Two 8 mm side plates of a crawler's track frame must be held apart and in line.

- The facing sides of the plates are 120 mm apart.
- Each plate has a round recess on the spacer's axis, 9 mm across and 3.5 deep, on its facing side.
- An M5 x 20 screw comes through each plate from outside, along the axis.
- The outer plate carries a shaft bearing that must line up with one in the inner plate, so the spacers must fix the plates' position as well as their distance.
- Three spacers share a 200 N force that tries to shift one plate along the other.
- A turning wheel passes 11.9 mm from the axis at its closest.
- Water, dirt and sun.
- Volume: 1,200 a year.

Screws in clearance holes would set the distance but let the plates shift, so each end gets a spigot of 8.95 mm for the 9 mm recess. It is 3 mm long in a 3.5 mm recess, and the shoulder therefore seats first. The shoulders are 120 mm apart.

The body is 12 mm bright bar in 6061-T6, which stands the weather uncoated. Only the ends are turned, and the bar's own surface stays as it is. Its 6 mm radius keeps well clear of the wheel.

A third of 200 N bends the spacer in an S: 67 N × 60 mm = 4 N m at each shoulder. On 12 mm with a 5 mm hole through the middle that is about 24 MPa.

The spigot's end lies 5 mm below the plate's outer face, so an M5 x 20 screw reaches 15 mm into the spacer. The thread is 17 mm deep, so the screw clamps before it bottoms.

The model, in build123d:

```python
"""Spacer. Its axis is z, and z = 0 lies on the crawler's middle plane, 148 mm from the inner plate's facing side."""

from build123d import *

UP = (0, 0, 1)
DOWN = (0, 0, -1)
AHEAD = (1, 0, 0)
LEFT = (0, 1, 0)
PITCH = {3: 0.5, 4: 0.7, 5: 0.8, 6: 1}
LEAD_IN = 0.5
BOX_W = 280
SPACER_D = 12
SPIGOT_D = 9
SPIGOT_L = 3
SPIGOT_PLAY = 0.05
SPACER_TAP = 17
PLATE_T, PLATE_GAP = 8, 120
PLATE_IN = BOX_W / 2 + PLATE_T  # the faces between which the wheels run
PLATE_OUT = PLATE_IN + PLATE_GAP


def at(point, axis=UP, across=None):
    """The place whose z points along axis and whose x along across."""
    return Plane(point, x_dir=across or (LEFT if abs(axis[0]) > 0.9 else AHEAD), z_dir=axis).location


def revolved(outline):
    """A turned shape from its half section of (diameter, z) corners."""
    with BuildPart() as part:
        with BuildSketch(Plane.XZ):
            Polygon(*[(d / 2, z) for d, z in outline], align=None)
        revolve(axis=Axis.Z)
    return part.part


def stepped(*steps, bore=False, edge=LEAD_IN):
    """The outline of a shaft or bore from (diameter, from, to) steps, with a lead-in on each end and proud corner."""
    sign, corners = (-1 if bore else 1), []
    for k, (d, start, end) in enumerate(steps):
        rises = [sign * (d - steps[j][0]) / 2 if 0 <= j < len(steps) else 2 * edge for j in (k - 1, k + 1)]
        lead = [rise if rise < 1.2 * edge else min(edge, rise / 2) for rise in rises]
        lead = [0 if 0 <= j < len(steps) and steps[j][2] - steps[j][1] < 1.7 else c for j, c in zip((k - 1, k + 1), lead)]  # no lead-in beside a step shorter than 1.7
        corners += [(d - sign * 2 * lead[0], start), (d, start + lead[0])] if lead[0] > 0 else [(d, start)]
        corners += [(d, end - lead[1]), (d - sign * 2 * lead[1], end)] if lead[1] > 0 else [(d, end)]
    return list(dict.fromkeys((round(d, 3), round(z, 3)) for d, z in corners))


def turned(outside, inside=None):
    return revolved(outside + (inside[::-1] if inside else [(0, outside[-1][1]), (0, outside[0][1])]))


def tapped_hole(d, depth, pitch=None):
    """A blind tapped hole down from z = 0: the thread at its major diameter, the tap drill three pitches deeper."""
    pitch = pitch or PITCH[d]
    core = d - pitch
    return revolved([(0, 0), (d, 0), (d, -depth), (core, -depth), (core, -depth - 3 * pitch), (0, -depth - 3 * pitch - 0.3 * core)])


SPACER_OUTSIDE = stepped((SPIGOT_D - SPIGOT_PLAY, PLATE_IN - SPIGOT_L, PLATE_IN), (SPACER_D, PLATE_IN, PLATE_OUT), (SPIGOT_D - SPIGOT_PLAY, PLATE_OUT, PLATE_OUT + SPIGOT_L))
outside = SPACER_OUTSIDE
tap = SPACER_TAP

with BuildPart() as tie:
    add(turned(outside))
    with Locations(at((0, 0, outside[0][1]), DOWN), at((0, 0, outside[-1][1]))):
        add(tapped_hole(5, tap), mode=Mode.SUBTRACT)

result = tie.part
```
